This is the right-hand side of a roller conveyor that carries a crate and, at its far end, a robot arm on a bridge. Distances run from the near end, heights from the underside; the bed is 1305 mm long.

- Rollers: eleven axles tapped M8, 59 mm up, the first at 35 mm, then every 100 mm.
- Cross members lie on its base and end 27 mm inside the outer face.
- Bridge foot: 42 mm wide, 3 mm inside the outer face, 132 mm up, from 1050 to 1300 mm, with M8 screws at 1085, 1185 and 1275 mm, 32 mm in.
- A 22 mm stop button at 185 mm, 47 mm up; an M6 earth point in the base at 100 mm.
- The crate needs 400 mm between both sides, which are 464 mm apart outside.
- Load: 600 N from the bridge, 283 mm beyond the last support.
- 50 a year.

One bent channel does it all: a base for the cross members, a web for the rollers and a top lip for the bridge. It is 3 mm S235, laser-cut, bent and drilled.

The base is 47 mm wide, so the cross members lap it by 20 mm. The lip is 45 mm wide under the bridge, to seat its 42 mm foot. Along the crate it narrows to 20 mm, which leaves 424 mm between the two sides. Toward the near end it tapers to 13 mm, still enough to lie on the bending die.

The load bends it with 600 N x 283 mm = 170 N m. The 132 mm web alone, 3 x 132² / 6 = 8700 mm³, sees 20 MPa.

The stop button's 22.5 mm hole falls midway between two rollers. Rims are broken by 0.3 mm. Two 5 mm holes are in the lip.

CAD program (CadQuery, mm):

```python
"""Right guide. Its near end lies at y = -885 and its underside at z = 0; the heights among the constants are from the floor."""

import cadquery as cq

CLEAR = {2.5: 2.9, 3: 3.4, 4: 4.5, 5: 5.5, 6: 6.6, 8: 9, 10: 11}
RIM = 0.3  # broken edge of a large sheet piece
DECK_Z = 320
LIFT_X = 232  # from the robot's middle to the conveyor's outer face
BASE_T = 3
BASE_Z = DECK_Z + BASE_T
BASE_FAR = 420
TRACK_H = 67.5
BED_Z = BASE_Z + 2 * TRACK_H  # underside of the conveyor
GUIDE_NEAR, GUIDE_TOP_Z, GUIDE_T = -885, 590, 3
GUIDE_FOOT, GUIDE_LIP, GUIDE_SEAT, GUIDE_TAPER_Y = 47, 20, 45, -662
GUIDE_NOSE = 13  # the lip's narrow end still lies on the die
ROLLER_Z = 517
ROLLER_FIRST = -850
ROLLER_PITCH = 100
ROLLER_COUNT = 11
ROLLERS = [ROLLER_FIRST + k * ROLLER_PITCH for k in range(ROLLER_COUNT)]
LIP_HOLE, LIP_HOLE_X, LIP_HOLES, EARTH_AT = 5, 219, (-645, -160), (218, -785)
BED_STOP_AT = (-700, 505)
BRIDGE_Z = 750
BRIDGE_FRONT = [(145, GUIDE_TOP_Z), (145, 620), (265, BRIDGE_Z)]
BRIDGE_SCREW_X = 200
BRIDGE_SCREWS = (200, 300, 390)


def conveyor_side(rim):
    """Side of the conveyor; its outer face lies on x = 0 and its foot on z = 0."""
    high, seat_y = GUIDE_TOP_Z - BED_Z, BRIDGE_FRONT[0][0] - 5
    t, bend = GUIDE_T, 2 * GUIDE_T  # inside radius of one thickness, outside radius of two
    length = BASE_FAR - GUIDE_NEAR

    guide = (
        cq.Workplane("XZ", origin=(0, BASE_FAR, 0))
        .moveTo(-GUIDE_FOOT, 0)
        .lineTo(-bend, 0)
        .tangentArcPoint((0, bend), relative=False)
        .lineTo(0, high - bend)
        .tangentArcPoint((-bend, high), relative=False)
        .lineTo(-GUIDE_SEAT, high)
        .lineTo(-GUIDE_SEAT, high - t)
        .lineTo(-bend, high - t)
        .tangentArcPoint((-t, high - bend), relative=False)
        .lineTo(-t, bend)
        .tangentArcPoint((-bend, t), relative=False)
        .lineTo(-GUIDE_FOOT, t)
        .close()
        .extrude(length)
    )

    lip = [
        (-GUIDE_NOSE, GUIDE_NEAR),
        (-GUIDE_LIP, GUIDE_TAPER_Y),
        (-GUIDE_LIP, seat_y - 20),
        (-GUIDE_SEAT, seat_y),
        (-GUIDE_SEAT, GUIDE_NEAR),
    ]
    guide = guide.cut(cq.Workplane("XY", origin=(0, 0, high - t)).polyline(lip).close().extrude(t))

    # Both faces of the sheet are chamfered round the outline, but not along the bends
    if rim:
        guide = (
            guide.edges()
            .filter(lambda e: e.Length() > t + 0.05)
            .filter(lambda e: not (e.Length() > length - 1 and e.Center().x > -GUIDE_NOSE))
            .chamfer(rim)
        )

    web = cq.Workplane("YZ")
    top = cq.Workplane("XY", origin=(0, 0, high))
    rollers = [(y, ROLLER_Z - BED_Z) for y in ROLLERS]
    bridge_screws = [(BRIDGE_SCREW_X - LIFT_X, y) for y in BRIDGE_SCREWS]
    lip_holes = [(LIP_HOLE_X - LIFT_X, y) for y in LIP_HOLES]
    return (
        guide.cut(web.pushPoints(rollers).circle(CLEAR[8] / 2).extrude(-(t + 1)))
        .cut(top.pushPoints(bridge_screws).circle(CLEAR[8] / 2).extrude(-(t + 1)))
        .cut(top.pushPoints(lip_holes).circle(LIP_HOLE / 2).extrude(-(t + 1)))
        .cut(cq.Workplane("XY").center(EARTH_AT[0] - LIFT_X, EARTH_AT[1]).circle(CLEAR[6] / 2).extrude(t))
    )


bed_stop = (
    cq.Workplane("YZ")
    .center(BED_STOP_AT[0], BED_STOP_AT[1] - BED_Z)
    .circle(22.5 / 2)
    .extrude(-(GUIDE_T + 1))
)

result = conveyor_side(RIM).cut(bed_stop)
```
